- Cuts through a wire's insulation, grips the copper and joins it to a circuit board, at 0.75 A.
- Datum: the seat on which it rests in its plastic block; z up.
- Block: polycarbonate; pocket 3.0 mm wide across the wire, 1.2 mm along it and 12.1 mm deep, open at the top. The seat is 1.5 mm thick with a 1.2 mm hole. The contact must stay in by itself until soldered.
- Board: directly under the seat, 1.6 mm thick, 1.3 mm hole.
- Wire: 22 to 26 AWG, copper 0.64 to 0.40 mm, driven down by a tool until its middle is 8 mm above the seat.
- Tool blow: 150 N on the block, whose ledges beside the contact stop the blade; the contact itself takes only the push of the wire.
- Re-terminated now and then; dry, up to 60 °C.
- 3,840,000 a year.

At nearly four million a year this has to be a flat stamping without bends: 0.4 mm phosphor bronze from a progressive die, tin plated for the solder and the copper.

The slot is 0.32 mm wide, less than the thinnest copper, and opens to 1.7 mm at the top to catch the wire. It ends 4.5 mm below the wire, which sets the tines' spring length. Each tine tapers from 1.29 mm at its root to 0.69 mm at the wire, so the strain spreads along it. For 22 AWG I estimate 17 N, to be tested. That gives 17 x 4.5 / 0.111 = 690 MPa at the root, about the metal's limit, so the thickest wire leaves the slot slightly wider.

Shoulders 2.9 mm across pass the wire's push to the seat. Down the mouth's 26° flanks, at a friction of 0.3, 22 AWG takes about 2 x 17 x tan(26° + 17°) = 32 N. On (2.9 - 1.2) x 0.4 = 0.68 mm² that is 47 MPa, and polycarbonate yields at about 60. The insulation adds to the push, so this too is to be tested; the whole blow of 150 N would be 220 MPa and sink the shoulders into the seat, so the blade must land on the ledges. Barbs 3.1 mm across bite into the 3 mm pocket. The tail is 1 mm wide and reaches 1.4 mm below the board for soldering.

The part in CadQuery (millimetres):

```python
"""IDC contact."""

import cadquery as cq

TAIL_L = 3
BLOCK_FLOOR = 1.5
FORK_T, FORK_W, FORK_BARB, FORK_BARB_H, FORK_WAIST, FORK_TIP, FORK_H, FORK_TAIL = 0.4, 2.9, 3.1, 1, 1.7, 2.5, 10.6, 1
FORK_SLOT, FORK_ROOT, FORK_ROOT_R, FORK_WIRE, FORK_LEAD, FORK_MOUTH = 0.32, 3.5, 0.15, 8, 1.4, 1.7


def fork_outline():
    """Half of a fork, from its tail past its shoulder, barb and tine down into its slot."""
    tail = -BLOCK_FLOOR - TAIL_L
    return [(FORK_TAIL / 4, tail), (FORK_TAIL / 2, tail + 0.5), (FORK_TAIL / 2, 0), (FORK_W / 2, 0), (FORK_BARB / 2, FORK_BARB_H), (FORK_W / 2, FORK_BARB_H),
            (FORK_W / 2, FORK_ROOT), (FORK_WAIST / 2, FORK_WIRE), (FORK_TIP / 2, FORK_H), (FORK_MOUTH / 2, FORK_H), (FORK_SLOT / 2, FORK_H - FORK_LEAD), (FORK_SLOT / 2, FORK_ROOT)]


half = fork_outline()
fork = (
    cq.Workplane("XZ")
    .polyline(half + [(-x, z) for x, z in half[::-1]])
    .close()
    .extrude(FORK_T / 2, both=True)
    .edges("|Y")
    .edges(cq.selectors.BoxSelector((-FORK_SLOT, -FORK_T, FORK_ROOT - 0.01), (FORK_SLOT, FORK_T, FORK_ROOT + 0.01)))
    .fillet(FORK_ROOT_R)
)

result = fork
```
